- Outer shell of a humanoid's head: it gives the head its shape, guards the cameras and carries four speakers.
- Datum: the nodding axis of the neck, head level; x right, y forward, z up.
- Inside, a metal shelf spans x ±48, y -38 to 100, z 77 to 83. Each side edge has M3 threads at y 4 and 62, z 80.
- A 90 mm wide depth camera looks forward above the shelf, and a 78 mm wide stereo camera below its front edge, at z 59.
- Speakers: 34 × 42 mm, 12 mm deep, two on each side, sounding outward.
- The neck's drive lies across the datum, from x -46 to 33, and with its plug reaches 34 mm out from the axis; its bracket goes down to z -47.5. The head nods ±30° round it.
- Cables leave at the back.
- Size of a helmeted head: within 180 × 210 × 230 mm.
- 30 a year; no mould will be built.

With no mould to build, the shell is free to have a closed crown, open sides and inner ribs in one piece. I have it printed in PA12 nylon powder with a 3 mm wall, then painted.

It starts from an egg 160 mm wide, 190 mm deep and 203 mm high, into which the openings are cut. The face is open over 106 × 160 mm, so neither camera looks through plastic. The back is open too: the shell slides on from the front, over the fitted shelf and neck, and the cables leave freely. A hollow of 36 mm radius underneath clears the neck's drive as the head nods.

Each side has a large window with a 5 mm rib across it. The rib runs inward to the shelf and ends in two 4 mm lugs, which take the M3 screws; a key reaches them through the window. One speaker is glued under each rib and one above it.

CAD program (build123d, mm):

```python
"""Head shell. An egg with an open face and back, and a window with a rib on each side."""

import math
from bisect import bisect
from itertools import accumulate
from build123d import *

METRIC = {2: (0.4, 2.4, 3.8, 4.4, 1.5), 2.5: (0.45, 2.9, 4.5, 5.2, 2), 3: (0.5, 3.4, 5.5, 6.2, 2.5), 4: (0.7, 4.5, 7, 7.6, 3),
          5: (0.8, 5.5, 8.5, 9.5, 4), 6: (1, 6.6, 10, 11, 5), 8: (1.25, 9, 13, 14.5, 6)}
HEAD = [(-24, -79, 79, -56, 132, 2.4), (91, -80, 80, -58, 132, 2.4), (180, -80, 80, -58, 130, 2.4)]  # height, left, right, back, front
HEAD_WALL, HEAD_RIB_H, HEAD_RIB_T, CHIN, CROWN = 3, 83, 5, 102, 76
HEAD_SCREWS_Y, HEAD_LUG_T = (4, 62), 4
SHELF_HALF = 48
SHELF_T = 6


def outline(*corners):
    """A face through corners (u, v) or (u, v, radius)."""
    points, ends, edges = [Vector(c[0], c[1]) for c in corners], [], []
    for k, corner in enumerate(corners):
        here = points[k]
        back, on = (points[k - 1] - here).normalized(), (points[(k + 1) % len(points)] - here).normalized()
        radius, half = corner[2] if len(corner) > 2 else 0, math.acos(max(-1, min(1, back.dot(on)))) / 2
        run = radius / math.tan(half)
        ends.append((here + back * run, here + (back + on).normalized() * (radius / math.sin(half) - radius), here + on * run))
    for k, (start, middle, end) in enumerate(ends):
        if (end - start).length > 1e-6:
            edges.append(Edge.make_three_point_arc(start, middle, end))
        if (ends[(k + 1) % len(ends)][0] - end).length > 1e-6:
            edges.append(Edge.make_line(end, ends[(k + 1) % len(ends)][0]))
    return Face(Wire(edges))


def belt(*wheels):
    """A face whose edge runs anticlockwise round wheels (u, v, radius): a negative radius is a hollow, 0 a corner."""
    runs, edges = [], []
    for (u0, v0, r0), (u1, v1, r1) in zip(wheels, wheels[1:] + wheels[:1]):
        angle = math.atan2(v1 - v0, u1 - u0) - math.acos((r0 - r1) / math.hypot(u1 - u0, v1 - v0))
        runs.append((angle, Vector(u0 + r0 * math.cos(angle), v0 + r0 * math.sin(angle)), Vector(u1 + r1 * math.cos(angle), v1 + r1 * math.sin(angle))))
    for k, (u, v, r) in enumerate(wheels):
        (a, _, start), (b, end, onward) = runs[k - 1], runs[k]
        if (end - start).length > 1e-6:
            middle = a + math.copysign(((b - a) * math.copysign(1, r)) % math.tau, r) / 2
            edges.append(Edge.make_three_point_arc(start, (u + r * math.cos(middle), v + r * math.sin(middle)), end))
        edges.append(Edge.make_line(end, onward))
    return Face(Wire(edges))


def oblong(u0, u1, v0, v1, r=0):
    return outline((u0, v0, r), (u1, v0, r), (u1, v1, r), (u0, v1, r))


def along_x(sketch, x0, x1, mode=Mode.ADD):
    """Extrudes a sketch drawn in y and z."""
    extrude(Plane.YZ.offset(x0) * sketch, x1 - x0, dir=(1, 0, 0), mode=mode)


def along_y(sketch, y0, y1, mode=Mode.ADD):
    """Extrudes a sketch drawn in x and z."""
    extrude(Plane.XZ.offset(-y0) * sketch, y1 - y0, dir=(0, 1, 0), mode=mode)


def along_z(sketch, z0, z1, mode=Mode.ADD):
    """Extrudes a sketch drawn in x and y."""
    extrude(Plane.XY.offset(z0) * sketch, z1 - z0, dir=(0, 0, 1), mode=mode)


CUT, KEEP = Mode.SUBTRACT, Mode.INTERSECT
UP, DOWN, FORE, AFT, RIGHT, LEFT = (Vector(v) for v in ((0, 0, 1), (0, 0, -1), (0, 1, 0), (0, -1, 0), (1, 0, 0), (-1, 0, 0)))


def facing(at, out, x=None):
    """A place whose z points along out: a screw's head, or a hole's mouth."""
    return Plane(origin=at, x_dir=x, z_dir=out).location


def bored(places, d, depth):
    with Locations(*places):
        Cylinder(d / 2, depth, align=(Align.CENTER, Align.CENTER, Align.MAX), mode=CUT)


def cleared(places, thread, depth, sunk=0):
    bored(places, METRIC[thread][1], depth)
    if sunk:
        bored(places, METRIC[thread][3], sunk)


def section(x, y0, y1, z0, z1, n, mid, side):
    """The outline across x: y0 to y1 wide at height mid, z0 to z1 high. n: 2 an ellipse, 3 full, 6 nearly square."""
    y, half, edges = (y0 + y1) / 2, (y1 - y0) / 2, []
    for high in (z1 - mid, z0 - mid):
        turns = [k * math.pi / 400 for k in range(401)]
        rise = [abs(math.sin(t)) ** (2 / n) if 0 < k < 400 else 0 for k, t in enumerate(turns)]
        fine = [Vector(x, y + half * math.copysign(abs(math.cos(t)) ** (2 / n), math.cos(t)), mid + high * r) for t, r in zip(turns, rise)]
        run = [0, *accumulate((b - a).length for a, b in zip(fine, fine[1:]))]
        spots = [(bisect(run, s := run[-1] * k / 12) - 1, s) for k in range(1, 12)]
        points = [fine[0], *(fine[i] + (fine[i + 1] - fine[i]) * ((s - run[i]) / (run[i + 1] - run[i])) for i, s in spots), fine[-1]]
        ways = [Vector(0, 0, way * high).normalized() * (run[-1] / 12) for way in (1, -1)]
        edges.append(Edge.make_spline(points, ways, parameters=list(range(13)), scale=False))
    return Wire([edges[side < 0], Edge.make_line((x, y0, mid), (x, y1, mid))] if side else edges)


def domed(row, depth):
    """Rows that close an end over depth."""
    x, y0, y1, z0, z1, n, mid = row
    y = (y0 + y1) / 2
    return [(x + depth * (1 - math.sqrt(1 - f * f)), y + (y0 - y) * f, y + (y1 - y) * f, mid + (z0 - mid) * f, mid + (z1 - mid) * f, n, mid)
            for f in (0.12, 0.2, 0.3, 0.4, 0.5, 0.6, 0.7, 0.8, 0.87, 0.93, 0.97, 0.99, 1)]


def even(rows):
    """Rows at even steps, on curves that pass through the given ones and never overshoot them."""
    steps = [math.hypot(b[0] - a[0], max(abs(v - u) for u, v in zip(a[1:5], b[1:5]))) for a, b in zip(rows, rows[1:])]
    rates = [[(v - u) / h for u, v in zip(a, b)] for a, b, h in zip(rows, rows[1:], steps)]
    slopes = [rates[0], *([2 * p * q / (p + q) if p * q > 0 else 0 for p, q in zip(a, b)] for a, b in zip(rates, rates[1:])), rates[-1]]
    out, count = [], min(max(round(sum(steps) / 15), 10), 40)
    for i in range(count):
        s, k = i * sum(steps) / (count - 1), 0
        while k < len(steps) - 1 and s > steps[k]:
            s, k = s - steps[k], k + 1
        t, h = s / steps[k], steps[k]
        out.append([(1 + 2 * t) * (1 - t) ** 2 * a + t * (1 - t) ** 2 * h * p + t * t * (3 - 2 * t) * b + t * t * (t - 1) * h * q
                    for a, b, p, q in zip(rows[k], rows[k + 1], slopes[k], slopes[k + 1])])
    return out


def sculpted(rows, at, wall=0.0, start=0, end=0, side=0):
    """A smooth solid through rows (x, y0, y1, z0, z1, n, mid) on the plane at; start and end are the depths of domes.
    With wall: the room inside, which runs past an open end. side: 1 or -1 gives one half."""
    rows = [(*r[:6], r[6] if len(r) > 6 else (r[3] + r[4]) / 2) for r in rows]
    slope = lambda k, i: (rows[min(k + 1, len(rows) - 1)][i] - rows[max(k - 1, 0)][i]) / (rows[min(k + 1, len(rows) - 1)][0] - rows[max(k - 1, 0)][0])
    rows = [(r[0], *(r[i] + wall * math.hypot(1, slope(k, i)) * (1 if i % 2 else -1) for i in range(1, 5)), *r[5:]) for k, r in enumerate(rows)]
    for way, depth in ((1, start), (-1, end)):
        first, rest = (rows[0], rows[1:]) if way > 0 else (rows[-1], rows[-2::-1])
        first = (first[0] + way * (wall if depth else -bool(wall)), *first[1:])
        rows = ((domed(first, way * (depth - wall)) if depth else [first]) + rest)[::way]
    return Solid.make_loft([at * section(*r[:6], r[6] - side * bool(wall), side) for r in even(rows)])


RISING = Plane(origin=(0, 0, 0), x_dir=(0, 0, 1), z_dir=(0, 1, 0))  # rows run up; across them lie x and y
SHELF_Z = HEAD_RIB_H - SHELF_T


def head_screws(x):
    return [facing((side * x, y, SHELF_Z + SHELF_T / 2), RIGHT * side) for side in (-1, 1) for y in HEAD_SCREWS_Y]


with BuildPart() as ribs:
    for side in (-1, 1):
        along_z(outline(*[(side * x, y) for x, y in ((90, -30), (90, 104), (60, 104), (60, 80), (SHELF_HALF, 72), (SHELF_HALF, -4), (60, -12), (60, -30))]), HEAD_RIB_H, HEAD_RIB_H + HEAD_RIB_T)
        for y in HEAD_SCREWS_Y:
            along_x(oblong(y - 5, y + 5, SHELF_Z - 2, HEAD_RIB_H + 1, 1), *sorted((side * SHELF_HALF, side * (SHELF_HALF + HEAD_LUG_T))))
    add(sculpted(HEAD, RISING, HEAD_WALL / 2, CHIN, CROWN), mode=KEEP)
with BuildPart() as shell:
    add(sculpted(HEAD, RISING, 0, CHIN, CROWN))
    add(sculpted(HEAD, RISING, HEAD_WALL, CHIN, CROWN), mode=CUT)
    for x0, x1 in ((-90, -40), (40, 90)):
        along_x(oblong(-16, 86, 22, 131, 46), x0, x1, CUT)
    add(ribs.part)
    along_y(oblong(-53, 53, 6, 166, 42), 76, 150, CUT)
    along_x(outline((50, -35), (-22, 34, 70), (-36, 112, 30), (-80, 160), (-80, -35)), -90, 90, CUT)
    along_x(belt((0, 0, 36), (-20, -50, 0), (54, -50, 0)), -48, 48, CUT)
    cleared(head_screws(SHELF_HALF + HEAD_LUG_T), 3, HEAD_LUG_T)

result = shell.part
```
